Users screw this piece onto an outdoor tap by hand while the hose hangs still. It turns on a brass hose end and draws that end against the tap. Datum: the rear face of the hose end's collar; "front" is towards the tap.

- Collar: 24.3 mm across, 2 mm thick. It is put in from the front. Behind it are a 22.2 mm pilot, 1 mm long, and a cone down to 20 mm.
- Rubber washer on the collar: 25 mm across, 3 mm thick, with a flexible rim of 27.6 mm, 1 mm thick, at its front. It must stay in when the tap is unscrewed.
- Sleeve of the hose: front face 3.8 mm behind the datum, not to be touched.
- Tap: male 3/4-11.5 NH; at least three turns to engage.
- End play of 0.2 to 1 mm when loose.
- At 34 bar the water pushes with 1,670 N. In use, a pull of 1,000 N adds to 270 N from the water.
- Wet, gritty, handled with wet fingers or a spanner; 200,000 a year.

Everything is turned from 32 mm hexagon brass bar, C360, whose flats serve fingers and spanner alike. Brass also runs well on a brass tap and collar.

The collar comes in through the thread, which has 24.6 mm clear, and lands on a 2 mm lip with a 22.5 mm bore. That is 0.15 mm a side round the pilot. At 1,670 N the lip bends about its root with a lever of 2.4 mm. The back chamfer leaves 1.65 mm there, so the stress is about 100 MPa, which half-hard brass carries.

In front of the lip a groove of 28.2 mm, 5.5 mm long, does three jobs. It ends the thread, catches the washer's rim and leaves 0.5 mm of play beyond collar and washer. The thread takes the remaining 10.5 mm, or 4.8 turns.

The lip ends 1.8 mm in front of the sleeve, and 1.3 mm when the nut hangs back. A round waist of 31 mm parts the hexagon into two bands, with 1.4 mm of wall left over the groove.

The model, in CadQuery:

```python
"""Swivel nut. z = 0 is the front face of the sleeve, 3.8 mm behind the datum, and +z points to the tap."""

from math import cos, radians, tan
import cadquery as cq

NUT_THREAD_D = 27.32
SLOPE = tan(radians(30))  # end chamfers of the hexagon
EDGE = 0.4
NUT_AF, NUT_CORNERS, NUT_Z, NUT_L, NUT_BACK_D, LIP_BORE = 32, 36.4, 1.8, 18, 27, 22.5
WAIST_D, WAIST_AT, WAIST_L, WAIST_SLOPE = 31, 6.5, 5.5, tan(radians(20))
LIP_T, GROOVE_D, GROOVE_L, NUT_LEAD = 2, 28.2, 5.5, 0.2
WAIST_Z, NUT_TOP = NUT_Z + WAIST_AT, NUT_Z + NUT_L
COLLAR_Z = NUT_Z + LIP_T


def section(points):
    """Half of a round shape from (diameter, z) points, to be revolved."""
    return cq.Workplane("XZ").polyline([(d / 2, z) for d, z in points]).close()


def chamfered(corners, z0, z1, d0, d1, slope0=SLOPE, slope1=SLOPE):
    """Outline of a hexagon band from z0 to z1, chamfered from the diameters d0 and d1."""
    return [(d0, z0), (corners, z0 + (corners - d0) / 2 * slope0), (corners, z1 - (corners - d1) / 2 * slope1), (d1, z1)]


def nut_bands():
    """Outlines of the rear and the front hexagon band."""
    return (chamfered(NUT_CORNERS, NUT_Z, WAIST_Z, NUT_BACK_D, WAIST_D, slope1=WAIST_SLOPE),
            chamfered(NUT_CORNERS, WAIST_Z + WAIST_L, NUT_TOP, WAIST_D, WAIST_D, slope0=WAIST_SLOPE))


(rear, front), groove_top = nut_bands(), COLLAR_Z + GROOVE_L
hexagon = cq.Workplane("XY").polygon(6, NUT_AF / cos(radians(30))).extrude(NUT_TOP)
bore = section([(0, NUT_Z), (LIP_BORE + 2 * EDGE, NUT_Z), (LIP_BORE, NUT_Z + EDGE), (LIP_BORE, COLLAR_Z), (GROOVE_D, COLLAR_Z), (GROOVE_D, groove_top),
                (NUT_THREAD_D, groove_top), (NUT_THREAD_D, NUT_TOP - NUT_LEAD), (NUT_THREAD_D + 2 * NUT_LEAD, NUT_TOP), (0, NUT_TOP)]).revolve(360, (0, 0, 0), (0, 1, 0))
nut = (
    section([(0, NUT_Z), *rear, *front, (0, NUT_TOP)])
    .revolve(360, (0, 0, 0), (0, 1, 0))
    .intersect(hexagon)
    .cut(bore)
)

result = nut
```
